Design the foot of a floor-standing robot arm, 1,000 a year. Datum: floor level under the vertical turning axis, x forward, mm.

- Floor: M16 bolts at (240, 0) and (−210, ±260), with 35 mm guide sleeves at the rear two.
- Top: a fixed 110 mm hub sits at z = 189, and a 120 mm sleeve round it, which carries the lower bearing, at z = 192. Eight M12 screws from below and a 10 mm dowel stand every 40° on an 82 mm circle, the dowel at 100°. A 50 mm cable tube passes its middle.
- The arm turns above: stay under z = 183 from 66 to 100 radius, under 229 beyond.
- Stop: a 20 mm pin at x = −76.5 pivots at z = 120 and tips 22.5° sideways each way. An overrun loads it with 33 kN.
- Rear: a 412 × 172 connector plate centred at (−369, 0, 104), facing 17° upward. A plate closes the underside.
- Loads: 4,000 N m tilting, 2,100 N m twisting. Electrical room IP54.

The bolts form a triangle with heights of 450 mm, so the tilting moment pulls any one of them with at most 4,000 / 0.45 = 8.9 kN. Three feet also stand without rocking.

I cast it in grey iron in sand. The shape is a ribbed box, open below, which a core gives in one piece, and 1,000 a year pays for a pattern. Walls are 10 mm, but the round skirt has 1.5° of draft on its outside only, which thins it to 6.6 mm just under the deck, and the connector box's sloping roof is 8.7 mm. Six 10 mm ribs run outward from a 150 mm hub under the deck and carry the tilting moment to the feet.

The hub's top is milled with a 3 mm deep socket that centres the joint. The M12 heads bear on a milled face 32 mm below the socket's floor.

The stop pin stands in a V-shaped pocket whose flanks follow the pin at 22.5°. An M30 thread under the pocket takes a screwed cup for its foot, so the pin can be replaced.

The sloping rear face and a rim round the whole underside are milled flat, with grooves for sponge seals.

The model, in CadQuery:

```python
"""Base."""

import math

import cadquery as cq

STOCK = 2.5
OVER = STOCK + 0.5  # how far a cutter reaches out of the rough metal
LEAD_IN = 0.5
SLIP = 0.04
STRIP_ROOM = 2
PITCH = {3: 0.5, 4: 0.7, 5: 0.8, 6: 1, 8: 1.25, 10: 1, 12: 1.75, 16: 1.5, 30: 1.5}  # M10, M16 and M30 are fine threads
CLEARANCE = {3: 3.4, 4: 4.5, 5: 5.5, 6: 6.6, 8: 9, 10: 11, 12: 13.5, 16: 18.5}


def polar(r, angle):
    return r * math.cos(math.radians(angle)), r * math.sin(math.radians(angle))


def ring(r, count, first=0):
    return [polar(r, first + 360 * k / count) for k in range(count)]


ALONG_X = cq.Location(cq.Plane.named("YZ"))  # z forward, x to the left, y up
RIGHT = cq.Location(cq.Plane.named("XZ"))  # z to the right, x forward, y up
HUB_D = 110
HUB_PILOT = 3
HUB_SOCKET = HUB_D + 2 * SLIP
*HUB_SCREWS, HUB_DOWEL = ring(41, 9, 140)
AXIS_1_LIFT = 107  # the heights of the hub and its bearing count from this far above the floor
SLEEVE = (HUB_D, 120, 30)
NECK_BEARING_Z = 115
SLEEVE_Z = NECK_BEARING_Z - SLEEVE[2]
TURNTABLE_FACE = SLEEVE_Z - HUB_PILOT
TURNTABLE_GRIP = 32
BASE_R, BASE_WALL, SKIRT_Z, FOOT_Z, DECK_Z, BOX_Z, BOX_HALF = 245, 10, 18, 60, 158, 192, 210
FLOOR_BOLTS = [(240, 0), (-210, 260), (-210, -260)]
DECK = [(0, 0, BASE_R), (-205, BOX_HALF - 42, 40), (-205, 42 - BOX_HALF, 40)]
PANEL_SLOPE = 17
PANEL = cq.Location(cq.Plane((-369, 0, 104), (0, -1, 0), (-math.cos(math.radians(PANEL_SLOPE)), 0, math.sin(math.radians(PANEL_SLOPE)))))
PANEL_OPENING, PANEL_REBATE = (372, 122, 12), 7
PANEL_SCREWS = [(x, 76) for x in (-195, -64, 6, 104, 195)] + [(x, -76) for x in (-195, 195)] + [(-8, -76)]
BOTTOM_Z, BOTTOM_T = 15, 2
RIM_CORNER = polar(BASE_R - 19.9, 13)
BOTTOM_RIM = [(*RIM_CORNER, 20), (0, 0, BASE_R), (-205, BOX_HALF + 40, -40), (-374, BOX_HALF - 20, 20)]
BOTTOM_RIM += [(x, -y, r) for x, y, r in BOTTOM_RIM[::-1]] + [(*FLOOR_BOLTS[0], -34)]
BOTTOM_LIP, BOTTOM_GROOVE = 17, (4, 6)  # the groove's inset and width
BOTTOM_SCREWS = [(188, 0)] + [(x, side * y) for x, y in (*[polar(BASE_R - 18, a) for a in (22, 52, 82)], (-95, 212), (-215, 192), (-345, 192), (-376, 65)) for side in (1, -1)]
DECK_SCREWS = [(-175, 172), (-153, 125), (-175, -70)]  # they shut spare threads
DECK_HOLES = [(20, 181), (-42, 175), (-185, 84)]
WING_Z, WING_SCALLOP = 86, 80  # a wing rises ahead of each rear bolt
ZERO_MARK_X = -252
EARTH_STUD, EARTH_Z = (-285, 178), 42
HARNESS_AT, HARNESS_D, CLIP_T, CLIP_SCREW = (-130, 45, 62), 38, 3, 34  # the clip that holds the harness in the base
CLIP_POST, CLIP_Z = (HARNESS_AT[0], HARNESS_AT[1] + CLIP_SCREW), HARNESS_AT[2] + HARNESS_D / 2 + CLIP_T
STOP_X = -76.5
STOP_Z = 120
STOP_D = 20
STOP_LEAN = 22.5
STOP_MOUTH_Z = 111
STOP_RIM_Z = 155
STOP_ROOM = 48
CUP_THREAD = 30
CUP_HEAD = (38, 8)
CUP_TOP = 11
NECK_Z = 188


def belt(circles, inset=0):
    """The face that a belt spans, laid anticlockwise round circles (x, y, r); a negative r bends it inward."""
    circles = [(cq.Vector(x, y, 0), r - inset) for x, y, r in circles]
    normals = []
    for (a, ra), (b, rb) in zip(circles, circles[1:] + circles[:1]):
        normals.append(math.degrees(math.atan2((b - a).y, (b - a).x) + math.asin((ra - rb) / (b - a).Length)) - 90)
    arcs = []
    for k, (centre, r) in enumerate(circles):
        sweep = (normals[k] - normals[k - 1]) % 360 - 360 * (r < 0)
        arcs.append([centre + cq.Vector(*polar(r, normals[k - 1] + sweep * t), 0) for t in (0, 0.5, 1)])
    return joined(arcs)


def rounded(*corners):
    """A polygon of corners (x, y) or (x, y, radius)."""
    points, arcs = [cq.Vector(c[0], c[1], 0) for c in corners], []
    for k, corner in enumerate(corners):
        here, radius = points[k], corner[2] if len(corner) > 2 else 0
        if not radius:
            arcs.append([here])
            continue
        back, on = (points[k - 1] - here).normalized(), (points[(k + 1) % len(points)] - here).normalized()
        half = math.acos(back.dot(on)) / 2
        leg, rise = radius / math.tan(half), radius / math.sin(half) - radius
        arcs.append([here + back * leg, here + (back + on).normalized() * rise, here + on * leg])
    return joined(arcs)


def joined(arcs):
    edges = []
    for arc, following in zip(arcs, arcs[1:] + arcs[:1]):
        if len(arc) == 3:
            edges.append(cq.Edge.makeThreePointArc(*arc))
        if (following[0] - arc[-1]).Length > 1e-6:
            edges.append(cq.Edge.makeLine(arc[-1], following[0]))
    return cq.Face.makeFromWires(cq.Wire.assembleEdges(edges))


def oblong(x0, x1, y0, y1, r=0):
    return rounded((x0, y0, r), (x1, y0, r), (x1, y1, r), (x0, y1, r))


def centred(width, height, r=0, at=(0, 0)):
    return oblong(at[0] - width / 2, at[0] + width / 2, at[1] - height / 2, at[1] + height / 2, r)


def slab(face, z0, z1, at=cq.Location(), top=0, bottom=0, taper=0):
    """Extrudes a face from z0 to z1 of the frame `at`, and rounds its top and bottom edges."""
    block = cq.Workplane(obj=face).extrude(z1 - z0, taper=taper)
    if top:
        block = block.faces(">Z").edges().fillet(top)
    if bottom:
        block = block.faces("<Z").edges().fillet(bottom)
    return cq.Workplane(obj=block.val().moved(at * up(z0)))


def band(rim, outer, inner, z0, z1, at=cq.Location()):
    """The slab between two insets of an outline."""
    return slab(rim(outer), z0, z1, at).cut(slab(rim(inner), z0, z1, at))


def blend(body, tool, radius, count=None):
    """Joins the tool to the body and rounds the inside corners where they meet: all of them, or the longest few."""
    skin = cq.Compound.makeCompound(tool.faces().vals())
    old_edges = cq.Compound.makeCompound(body.edges().vals() + tool.edges().vals())
    whole = body.union(tool)

    def is_new(edge):
        point = cq.Vertex.makeVertex(*edge.positionAt(0.4).toTuple())
        return point.distance(skin) < 0.01 < point.distance(old_edges)

    corners = [edge for edge in whole.edges().vals() if is_new(edge)]
    corners.sort(key=lambda edge: edge.Length(), reverse=True)
    return whole.newObject(corners[:count]).fillet(radius)


def posts(d, points, z0, z1):
    return cq.Workplane("XY", origin=(0, 0, z0)).pushPoints(points).circle(d / 2).extrude(z1 - z0)


def spun(*corners):
    """The solid that corners (r, z) or (r, z, radius) sweep about z."""
    return cq.Workplane("XZ").add(rounded(*corners).moved(RIGHT)).revolve(360, (0, 0, 0), (0, 1, 0))


def down(z):
    """The frame of a face at height z that looks toward -z."""
    return cq.Location((0, 0, z), (1, 0, 0), 180)


def up(z):
    return cq.Location((0, 0, z))


def spots(points, face, at=cq.Location()):
    return [at * cq.Location((p[0], p[1], 0)) * face for p in points]


def bored(places, *corners):
    """The cutters that corners (r, z) sweep about z of each place; z points out of the metal."""
    cutter = spun(*corners).val()
    return cq.Workplane("XY").newObject([cutter.moved(at) for at in places])


def seat(places, d, depth):
    """A bore to a fit, with a lead-in."""
    r = d / 2
    return bored(places, (0, 0.01), (r + LEAD_IN + 0.01, 0.01), (r, -LEAD_IN), (r, -depth), (0, -depth))


def drilled(places, d, depth):
    return bored(places, (0, 0.01), (d / 2, 0.01), (d / 2, -depth), (0, -depth - 0.3 * d))


def stepped(places, d, depth, pilot_d, pilot_depth):
    """A hole with the deeper drilled hole under it."""
    r, pilot_r = d / 2, pilot_d / 2
    return bored(places, (0, 0.01), (r, 0.01), (r, -depth), (pilot_r, -depth), (pilot_r, -pilot_depth), (0, -pilot_depth - 0.3 * pilot_d))


def reamed(places, d, depth):
    return stepped(places, d, depth, d - 0.2, depth + 0.5)


def tapped(places, d, depth):
    return stepped(places, d, depth, d - PITCH[d], depth + 2 * PITCH[d])


def bottom_rim(inset):
    return belt(BOTTOM_RIM, inset)


def panel_rim(inset):
    """Counted from the wall of the rebate round the panel's opening."""
    (width, height, r), out = PANEL_OPENING, PANEL_REBATE - inset
    return centred(width + 2 * out, height + 2 * out, r + out)


def box_side(inset):
    """The side view of the connector box, whose rear slopes with the panel."""
    panel_x, _, panel_z = PANEL.toTuple()[0]
    rear = lambda z: panel_x + (z - panel_z) * math.tan(math.radians(PANEL_SLOPE)) - STOCK + 2.1 * inset
    top, bottom = BOX_Z - inset, SKIRT_Z - inset / 2
    return rounded((-190, bottom), (-190, DECK_Z - inset - 2), (-214, DECK_Z - inset - 2), (-279, top, 20), (rear(top), top, 3), (rear(bottom), bottom))


def stop_flank(z):
    """How far the leaning pin's axis, and its flank from its axis, stand aside at height z."""
    return (z - STOP_Z) * math.tan(math.radians(STOP_LEAN)), STOP_D / 2 / math.cos(math.radians(STOP_LEAN))


def symmetric(*corners):
    """A polygon from its right half."""
    return rounded(*corners, *[(-x, *rest) for x, *rest in corners[::-1]])


def stop_pocket():
    """The room in which the stop pin tips, and in which it bends above the rim; seen along x."""
    return symmetric(*[(sum(stop_flank(z)) + 0.05, z) for z in (STOP_Z - 1.5, STOP_RIM_Z)], (STOP_ROOM, STOP_RIM_Z + 6, 5), (STOP_ROOM, NECK_Z + 6))


def base_casting():
    boss_top, ceiling = SLEEVE_Z + AXIS_1_LIFT + STOCK, TURNTABLE_FACE + AXIS_1_LIFT - TURNTABLE_GRIP - 2
    body = slab(belt(DECK), SKIRT_Z, DECK_Z, top=10, taper=1.5)
    body = body.union(slab(box_side(0), -BOX_HALF, BOX_HALF, RIGHT, top=2.5, bottom=2.5))

    for x, y in FLOOR_BOLTS[1:]:
        foot = [(x, y, 40), (x - 8, y * 0.72, 32), (10, y * 0.8, 34)]
        foot = foot if y > 0 else foot[::-1]
        body = blend(body, slab(belt(foot), SKIRT_Z, FOOT_Z + 1, top=6), 8, 1)
        wing = (
            slab(belt(foot, 7), FOOT_Z - 4, WING_Z)
            .intersect(slab(oblong(x, 0, -300, 300), FOOT_Z - 4, WING_Z))
            .cut(posts(WING_SCALLOP, [(x, y)], FOOT_Z - 4, WING_Z))
            .faces(">Z").edges().fillet(5)
        )
        body = body.union(wing)

    body = blend(body, slab(belt([(*FLOOR_BOLTS[0], 44), (195, 62, 30), (195, -62, 30)]), SKIRT_Z, FOOT_Z + 1, top=6), 6)
    gussets = rounded((200, SKIRT_Z), (276, SKIRT_Z), (276, FOOT_Z), (236, 125), (200, 125))
    body = body.union(slab(gussets, -42, 42, RIGHT, top=4, bottom=4))  # gussets of the front foot
    body = body.union(spun((0, DECK_Z - 5), (135, DECK_Z - 5), (135, DECK_Z + 3, 2), (110, DECK_Z + 4), (100, 178, 6), (62.5, 180, 3), (62, boss_top), (0, boss_top)))

    cavity = slab(belt(DECK, BASE_WALL), 0, DECK_Z - BASE_WALL).cut(slab(centred(80, 84, 24, FLOOR_BOLTS[0]), 0, DECK_Z - BASE_WALL))
    body = body.cut(cavity)
    body = body.cut(slab(box_side(BASE_WALL), BASE_WALL - BOX_HALF, BOX_HALF - BASE_WALL, RIGHT))
    sections = [(FOOT_Z + 1, oblong(212, 320, -31, 31, 16)), (DECK_Z + 1, oblong(223, 320, -24, 24, 16))]
    body = body.cut(cq.Solid.makeLoft([face.outerWire().moved(up(z)) for z, face in sections], True))  # room for the front bolt

    body = blend(body, posts(150, [(0, 0)], 120, DECK_Z), 6)  # ribbed hub
    for angle in range(30, 360, 60):
        rib = rounded((70, 122), (238, 70), (238, DECK_Z - 8), (70, DECK_Z - 8))
        body = blend(body, slab(rib, -5, 5, cq.Location((0, 0, 0), (0, 0, 1), angle) * RIGHT), 6, 4)

    body = body.union(slab(symmetric((25, STOP_MOUTH_Z - STOCK, 4), (56, DECK_Z - 5)), STOP_X - 24, STOP_X + 21, ALONG_X, bottom=4))
    body = body.cut(slab(stop_pocket(), STOP_X - STOP_D / 2 - 1.2, STOP_X + STOP_D / 2 + 1.2, ALONG_X, top=3, bottom=3))
    body = blend(body, posts(22, [CLIP_POST], CLIP_Z - STOCK, DECK_Z - 5), 3)
    body = body.union(slab(belt([(*EARTH_STUD, 10), (EARTH_STUD[0], BOX_HALF - 11, 9)]), EARTH_Z - STOCK, EARTH_Z + 22))
    body = body.cut(spun((0, 70), (58, 70), (55, ceiling, 2), (28, ceiling), (28, 230), (0, 230)))
    body = blend(body, posts(56, FLOOR_BOLTS, -STOCK, SKIRT_Z + 5), 6)

    body = body.union(band(bottom_rim, 1.5, BOTTOM_LIP, BOTTOM_Z + BOTTOM_T - STOCK, SKIRT_Z + 8))
    body = body.union(posts(20, BOTTOM_SCREWS, BOTTOM_Z + BOTTOM_T - STOCK, 2 * SKIRT_Z))
    body = body.union(posts(26, DECK_SCREWS, DECK_Z - 22, DECK_Z + 1))
    body = blend(body, slab(centred(24, 22, 4, (ZERO_MARK_X, 0)), DECK_Z + 8, BOX_Z - 6, top=2), 3)  # zero mark of axis 1
    return body.cut(slab(centred(*PANEL_OPENING), -30, 5, PANEL))


def machined(body):
    top, rim = SLEEVE_Z + AXIS_1_LIFT, BOTTOM_Z + BOTTOM_T
    hub_face = top - HUB_PILOT
    grip = hub_face - TURNTABLE_GRIP

    # flat faces
    body = body.cut(slab(bottom_rim(0), rim - OVER, rim))
    body = body.cut(slab(centred(2 * BOX_HALF + 14, 204, 24), 0, OVER, PANEL))

    # floor bolts
    body = body.cut(posts(60, FLOOR_BOLTS, -OVER, 0))
    body = body.cut(posts(32, FLOOR_BOLTS, FOOT_Z, FOOT_Z + OVER))
    body = body.cut(seat(spots(FLOOR_BOLTS[1:], down(0)), 35, 20))  # for the guide sleeves
    body = body.cut(drilled(spots(FLOOR_BOLTS, down(0)), CLEARANCE[16], FOOT_Z + 3))

    # bottom rim
    body = body.cut(band(bottom_rim, BOTTOM_GROOVE[0], sum(BOTTOM_GROOVE), rim - 1, rim + STRIP_ROOM))
    body = body.cut(tapped(spots(BOTTOM_SCREWS, down(rim)), 6, 12))

    # hub
    body = body.cut(posts(128, [(0, 0)], top, top + OVER))
    body = body.cut(posts(104, [(0, 0)], grip - OVER, grip))
    body = body.cut(seat([up(top)], HUB_SOCKET, HUB_PILOT))
    body = body.cut(drilled(spots(HUB_SCREWS, up(hub_face)), CLEARANCE[12], 36))
    body = body.cut(reamed(spots([HUB_DOWEL], up(hub_face)), 10, 14))

    # stop pin's cup
    body = body.cut(posts(CUP_HEAD[0] + 2, [(STOP_X, 0)], STOP_MOUTH_Z - OVER, STOP_MOUTH_Z))
    body = body.cut(tapped(spots([(STOP_X, 0)], down(STOP_MOUTH_Z)), CUP_THREAD, CUP_TOP + 2.5))

    # earth stud and harness clip
    body = body.cut(posts(22, [EARTH_STUD], EARTH_Z - OVER, EARTH_Z))
    body = body.cut(posts(24, [CLIP_POST], CLIP_Z - OVER, CLIP_Z))
    body = body.cut(tapped(spots([EARTH_STUD], down(EARTH_Z)) + spots([CLIP_POST], down(CLIP_Z)), 6, 12))

    # deck
    body = body.cut(posts(28, DECK_SCREWS, DECK_Z + 0.5, DECK_Z + 0.5 + OVER))
    body = body.cut(tapped(spots(DECK_SCREWS, up(DECK_Z + 0.5)), 8, 14))
    body = body.cut(drilled(spots([(ZERO_MARK_X, y) for y in (-5, 5)], up(BOX_Z - 6)), 4, 6))
    body = body.cut(drilled(spots(DECK_HOLES, up(DECK_Z)), 6, 4))

    # connector panel
    body = body.cut(band(panel_rim, 0, 10, -STRIP_ROOM, 1, PANEL))
    return body.cut(tapped(spots(PANEL_SCREWS, up(0), PANEL), 6, 11.5))


blank = base_casting()

result = machined(blank)
```
